This plate closes the top of a lift table's column, 330 x 280 mm with corners rounded to 25 mm, and both guides the lift and carries its jack. From its middle, four posts have M8 threads at (±122, ±97) and eight rail threads M5 lie at (±85, ±125) and (±150, ±60); four guide bushes of 28 mm diameter, 50 mm long, are pressed in from below at (±85, ±60), and their 36 mm flanges under the plate take the thrust of the lift's upper stop. The jack, rated at 5 kN, hangs beneath on M8 threads at (±38, ±32), and its screw with a 60 mm head has to be put in from below. Folding bellows stand on the rim above, and 120 are made a year.

Load from the table pushes the jack down, away from the plate, so the plate bends between the posts. At the full 5 kN over 244 mm the moment is 305 N m; 20 mm of aluminium 6061-T6, less the centre hole, has a section modulus of 14.5 cm³ there, which gives 21 MPa. The thickness also gives the bushes a seat long enough to stand square.

The outline and a 62 mm centre hole, which lets the jack's 60 mm head through, are laser-cut. The rest is milled in one clamping from above: the four 28 mm bush seats to H7, since their pitch decides whether the guide rods bind, and the screw holes. The bushes come in from below, where a sharp edge would scrape them and could start them askew, so the seats have their 0.6 mm lead-in at the lower edge, which a back-chamfering cutter reaches through the bore in the same clamping.

All the screws go in from the top, so the jack and rails can be hung on the plate before it is set on the posts. Their heads are sunk, 9 mm deep for M8 and 6 mm for M5, so that none stands up under the folds of the bellows. Of what is fixed to the plate only the bushes stand up, by 30 mm, and they lie well inside the folds.

CAD program (FreeCAD, mm):

```python
"""Head plate."""

import FreeCAD as App
import Part
from FreeCAD import Vector

CLEAR = {3: 3.4, 4: 4.5, 5: 5.5, 6: 6.6, 8: 9, 10: 11, 12: 13.5, 16: 17.5}
LEAD_IN = 0.6


def corners(w, h, x=0, y=0):
    return tuple((x + i * w / 2, y + j * h / 2) for i, j in ((-1, -1), (1, -1), (1, 1), (-1, 1)))


COLUMN_W = 330
COLUMN_D = 280
CORNER = 50
CORNER_R = 25
PORT_INSET = 7
RAIL_T = 30
RAIL_SCREW_INSET = 30
PORTS = corners(COLUMN_W - 2 * (CORNER - PORT_INSET), COLUMN_D - 2 * (CORNER - PORT_INSET))
WIDE_RAIL, NARROW_RAIL = COLUMN_W - 2 * CORNER, COLUMN_D - 2 * CORNER
RAIL_SCREWS = corners(WIDE_RAIL - 2 * RAIL_SCREW_INSET, COLUMN_D - RAIL_T) + corners(COLUMN_W - RAIL_T, NARROW_RAIL - 2 * RAIL_SCREW_INSET)
HEAD_PLATE_T = 20
GUIDES = corners(170, 120)
BUSH_D = 28
JACK_HOLES = corners(76, 64)


def turned(profile):
    """Corners (diameter, z) turned about the z axis."""
    points = [Vector(d / 2, 0, z) for d, z in profile]
    face = Part.Face(Part.makePolygon(points + points[:1]))
    return face.revolve(Vector(0, 0, 0), Vector(0, 0, 1), 360)


def holes(size, depth, spots):
    """Round tools of a diameter, depth under the top of the plate."""
    return [Part.makeCylinder(size / 2, depth, Vector(x, y, HEAD_PLATE_T - depth)) for x, y in spots]


plate = Part.makeBox(COLUMN_W, COLUMN_D, HEAD_PLATE_T, Vector(-COLUMN_W / 2, -COLUMN_D / 2, 0))
plate = plate.makeFillet(CORNER_R, [e for e in plate.Edges if e.BoundBox.ZLength > HEAD_PLATE_T / 2])
plate = plate.cut(Part.makeCylinder(62 / 2, HEAD_PLATE_T + 2, Vector(0, 0, -1)))

# the bushes come in from below
seat = turned([(0, 0), (BUSH_D + 2 * LEAD_IN, 0), (BUSH_D, LEAD_IN), (BUSH_D, HEAD_PLATE_T + 0.5), (0, HEAD_PLATE_T + 0.5)])
plate = plate.cut([seat.translated(Vector(x, y, 0)) for x, y in GUIDES])

plate = plate.cut(holes(14.5, 9, PORTS + JACK_HOLES) + holes(9.5, 6, RAIL_SCREWS))
plate = plate.cut(holes(CLEAR[8], HEAD_PLATE_T + 1, PORTS + JACK_HOLES) + holes(CLEAR[5], HEAD_PLATE_T + 1, RAIL_SCREWS))

result = plate.removeSplitter()
Part.show(result)
```
